This piece clamps the fixed axle of a robot's hub motor up into a slot in an aluminium block. The axle is 16 mm round with two flats 12 mm apart, each 10.6 mm wide, and its lower flat lies 12 mm inside the block's underside, 0.5 mm proud of the floor of a 44 mm wide recess; the block is 32 mm long along the axle and has four M5 threads in that floor, 18 mm apart along the axle and 26 mm across it, whose screws are tightened to 6 N m, about 6.5 kN each. The wheel's middle overhangs the block's by 44 mm and may carry the whole robot, 470 N, when it is tipped, the motor reacts with 8 N m, the place is indoors but close to wet floors, and 600 are needed a year.

The screws load this piece far more than the wheel does. Two of them pull with 13 kN on each side, 13 - 5.3 = 7.7 mm outside the edge of the axle's flat, which makes 100 N m of bending. A plate 33 mm long and 10 mm thick has a section modulus of 550 mm³ there, so the stress is 182 MPa. S355 carries that with nearly half its yield to spare.

The 0.5 mm gap must stay open, or the screws would press on the block and not on the axle, so the plate is flat, without a step. At 42 mm across it has 1 mm of room on each side of the recess, and its 10 mm leave it 2 mm inside the block's underside.

It is laser cut with 4 mm corners. The 5.5 mm holes are narrower than the plate is thick, so they are drilled. Zinc plating keeps off rust.

CAD program (CadQuery, mm):

```python
"""Axle cap."""

import cadquery as cq

CLEAR = {2: 2.4, 3: 3.4, 4: 4.5, 5: 5.5, 6: 6.6, 8: 9}  # ISO 273 holes for screws
CAP_SIZE = (33, 42, 10)
CAP_HOLES = (18, 26)


cap = (
    cq.Workplane("XY")
    .box(*CAP_SIZE, centered=(True, True, False))
    .edges("|Z")
    .fillet(4)
    .faces(">Z")
    .workplane(origin=(0, 0, CAP_SIZE[2]))
    .rarray(*CAP_HOLES, 2, 2)
    .hole(CLEAR[5])
)

result = cap
```
